The shaft carries a 0.6 kg aluminium pump rotor at 60,000 rpm in vacuum. Heights start at the underside of its ball bearing, 8 mm bore and 7 wide, with a 1 mm shim above it. An M6 nut, 13 long, clamps both from below and centres on the bearing's seat. The motor magnet, bore 12 and 26 long, starts at 35.8 and is bonded on. The rotor's underside is at 82.8; its 22 mm bore grips the shaft up to 130.3 and opens by up to 0.043 mm at speed, while heating and cooling for assembly give 0.09. A touchdown bearing, bore 8, spans 132.6 to 136.6, under a closed end at 137.1, and needs 0.125 mm radial clearance; a full-speed whirl would load it with 2.2 kN. A fixed tube of 16 mm bore surrounds the shaft from 8.2 to 34.3. 300 a year.

Every seat must share one axis, so the shaft is turned in one piece and ground. Stainless 420 resists rust and can be hardened where it may touch: the journal at the top, 7.75 mm across, is induction-hardened. In a whirl, 2.2 kN acting 3 mm above its root gives about 150 MPa.

Diameters step up from the bottom, so everything slides on from its own end: M6 thread, 8 mm bearing seat, 11.975 for the bonded magnet, then 16. A collar 26 across and 3 thick sets the rotor's height. The rotor seat above it is 22.065. Nominally, that leaves 0.022 mm of grip when the bore has opened by 0.043, and still lets the parts join with 0.025 of play.

A 2.5 mm hexagon socket in the lower end holds the shaft while the nut is tightened.

CAD program (CadQuery, mm):

```python
"""Shaft."""

import cadquery as cq
from math import cos, radians, sin, tan


def steps(z, *lands):
    """Lathe profile [(diameter, z), ...] from z upward; each land is (diameter, z at which it ends)."""
    starts = [z] + [end for _, end in lands]
    return [p for start, (d, end) in zip(starts, lands) for p in ((d, start), (d, end))]


FLOOR_T = 15
SUMP_Z = 27
MOTOR_Z = 57
Z_BASE = FLOOR_T
Z_ROTOR, Z_STACK = 122, 134  # undersides of the rotor hub and of the lowest stator disc
AXIAL_GAP = 0.75
INLET_ROW_H = 7.5
SHEET = 0.5
VANES = 36
VANE_TIP = 47.5
SPOKE = 1
SLIT = 0.5
BEND_R = 0.5
BEND_K = 0.38
VANE_STEP = radians(360 / VANES)
HUB_RIM = 3
FINE = dict(pitch=7.5, root=37, vane=20, blade=20, blades=32)
MEDIUM = dict(pitch=9.5, root=31, vane=27, blade=30, blades=28)
COARSE = dict(pitch=12, root=24, vane=35, blade=40, blades=20)
STAGES = [FINE, FINE, MEDIUM, MEDIUM, COARSE, COARSE]
Z_DISCS = [Z_STACK + sum(s["pitch"] for s in STAGES[:i]) for i in range(len(STAGES))]
HUB_NECK = HUB_RIM + 1  # the hub steps in by this much at each stator's inner rim


def vane_width(x):
    """Width of a stator vane in the flat, this far out along its spoke."""
    return x * tan(VANE_STEP) - SPOKE - SLIT


def bend_length(stage):
    return radians(stage["vane"]) * (BEND_R + BEND_K * SHEET)


def stator_room(stage):
    """Faces of the rotor rows below and above a stator disc, from its underside."""
    lean = radians(stage["vane"])
    top = SHEET + BEND_R * (1 - cos(lean)) + (vane_width(VANE_TIP) - bend_length(stage)) * sin(lean)
    return -AXIAL_GAP, round(top + AXIAL_GAP, 1)


ROTOR_GAPS = [(2 * (s["root"] - HUB_NECK), *(z - Z_ROTOR + face for face in stator_room(s))) for s, z in zip(STAGES, Z_DISCS)]  # diameter, from, to
ROTOR_H = ROTOR_GAPS[-1][2] + INLET_ROW_H
HUB_BORE = 22
HUB_SEAT_L = 47.5
MAGNETS = 4
MAGNET_H = 3
MAGNET_OFFSET = 0.3  # with the rotor's weight, it loads the lower bearing with 55 N cold, 40 N at 80 C and 25 N at 120 C
SHRINK = 0.065  # joining gains 0.09; full speed at 80 C takes 0.016 at the boss and 0.043 at the seat's top
KEEPER_H = 3
MAGNET_STACK = MAGNETS * MAGNET_H
MAGNET_Z = ROTOR_H - KEEPER_H - MAGNET_STACK
SAFETY, SAFETY_GAP = (8, 16, 4), 0.125
Z_POST = Z_ROTOR + MAGNET_Z + MAGNET_OFFSET
BEARING = (8, 22, 7)
SHIM_T = 1
DAMPER_ROOM = 1.2
HOLDER_T = 4
Z_HOLDER = Z_BASE + SUMP_Z - HOLDER_T
Z_BEARING = Z_HOLDER + DAMPER_ROOM
MOTOR_L = 32
MOTOR_MAGNET_L = 26
MOTOR_SEAT = 12
SHAFT_D, SHAFT_COLLAR, SHAFT_THREAD, SHAFT_END, NUT_PILOT = 16, (26, 3), 6, -12, 3
KEY_AF, KEY_DEEP = 2.5, 3  # a hexagon key holds the shaft while the oil nut is turned
JOURNAL_D, HUB_SEAT_TOP = SAFETY[0] - 2 * SAFETY_GAP, Z_ROTOR + HUB_SEAT_L - Z_BEARING
Z_MOTOR_MAGNET = Z_BASE + MOTOR_Z + (MOTOR_L - MOTOR_MAGNET_L) / 2
SHAFT_LANDS = [(SHAFT_THREAD, -NUT_PILOT - 2), (SHAFT_THREAD - 1.5, -NUT_PILOT), (BEARING[0], BEARING[2] + SHIM_T),
               (MOTOR_SEAT - 0.025, Z_MOTOR_MAGNET + MOTOR_MAGNET_L - Z_BEARING), (SHAFT_D, Z_ROTOR - SHAFT_COLLAR[1] - Z_BEARING),
               (SHAFT_COLLAR[0], Z_ROTOR - Z_BEARING), (HUB_BORE + SHRINK, HUB_SEAT_TOP - 1)]
SHAFT_TIP = [(HUB_BORE - 0.6, HUB_SEAT_TOP), (JOURNAL_D + 2, HUB_SEAT_TOP)] + steps(HUB_SEAT_TOP + 1, (JOURNAL_D, Z_POST - 2.5 - Z_BEARING))
SHAFT_OUT = [(SHAFT_THREAD - 1.4, SHAFT_END)] + steps(SHAFT_END + 0.7, *SHAFT_LANDS) + SHAFT_TIP


def section(outside):
    """Half section between a lathe profile and the axis."""
    points = [(d / 2, z) for d, z in outside]
    return cq.Workplane("XZ").polyline(points + [(0, outside[-1][1]), (0, outside[0][1])]).close()


shaft = section(SHAFT_OUT).revolve(360, (0, 0), (0, 1))
key_bore = cq.Workplane("XY", origin=(0, 0, SHAFT_END)).circle((KEY_AF - 0.1) / 2).extrude(KEY_DEEP + 1.5)
key_socket = cq.Workplane("XY", origin=(0, 0, SHAFT_END)).polygon(6, KEY_AF / cos(radians(30))).extrude(KEY_DEEP)

result = shaft.cut(key_bore).cut(key_socket)
```
